- A small flow of nitrogen keeps the bowl of a wafer dryer clean while it idles. This port lets it in through the bowl's wall.
- Wall: 316L, 2 mm thick, 192.5 mm outside radius, with a 10.2 mm hole. The hole's centre lies 13 mm ahead of the bowl's back plate, which stands out past the wall; stay clear of it.
- Supply: a swivelling elbow with a G1/8 thread that goes 7 mm deep. It seals at the face under its hexagon, 13 mm across flats, and has a 2.5 mm passage.
- Flow: 17 l/min, set by a 0.8 mm orifice upstream. The port mustn't throttle it noticeably.
- Its inner end meets ultrapure water, and drying gas at up to 95 °C. It mustn't rust, shed particles or leak.
- 200 pieces a year.

The wall is too thin for a G1/8 thread, so the port is a turned boss that carries the thread outside. 316L matches the wall for welding and electropolishing.

- **Spigot:** 10 mm across in the 10.2 mm hole, which locates the boss while it is welded. It is 4 mm long and ends 2 mm inside the bowl. The weld must run all round it there: with a weld only outside, the 0.1 mm gap round the spigot would stay open to the bowl, and hold water and particles.
- **Boss:** 16 mm across. The elbow's hexagon measures 13 / cos 30° = 15 mm over its corners, so its sealing face is fully supported. Round the thread, (16 - 9.7) / 2 = 3.1 mm of metal remain. With a radius of 8 mm, the boss stays 5 mm clear of the back plate.
- **Height:** 14 mm. The port is drilled 11 mm deep for the 7 mm of thread, and 3 mm are left under it.
- **Passage:** 3 mm, wider than the elbow's 2.5 mm. It has (3 / 0.8)² = 14 times the orifice's area, so the orifice alone sets the flow.

CAD program (build123d, mm):

```python
"""Bleed port."""

from build123d import *

DOWN = (0, 0, -1)
G_18 = 9.728
G_14 = 13.157
G_38 = 16.662
G_12 = 20.955
PORT = {5: 7, G_18: 11, G_14: 15, G_38: 15, G_12: 19}  # how deep its port is drilled
WALL = 2
BLEED = 10
BLEED_H = 14
BLEED_BOSS = 16
BLEED_WAY = 3


def boss(d, z0, z1, places=((0, 0),), mode=Mode.ADD):
    with Locations(*[(x, y, (z0 + z1) / 2) for x, y in places]):
        Cylinder(d / 2, abs(z1 - z0), mode=mode)


def drill(d, depth, starts, along, mode=Mode.SUBTRACT):
    with Locations(*[Plane(p, z_dir=along).location for p in starts]):
        Cylinder(d / 2, depth, align=(Align.CENTER, Align.CENTER, Align.MIN), mode=mode)


def port(thread, start, along, passage=0, length=0):
    """A tapped port, and the passage that is drilled on from it."""
    drill(thread, PORT[thread], [start], along)
    if passage:
        drill(passage, length, [start], along)


with BuildPart() as p:
    boss(BLEED, -WALL - 2, 0)
    boss(BLEED_BOSS, 0, BLEED_H)
    port(G_18, (0, 0, BLEED_H), DOWN, BLEED_WAY, BLEED_H + WALL + 2)

result = p.part
```
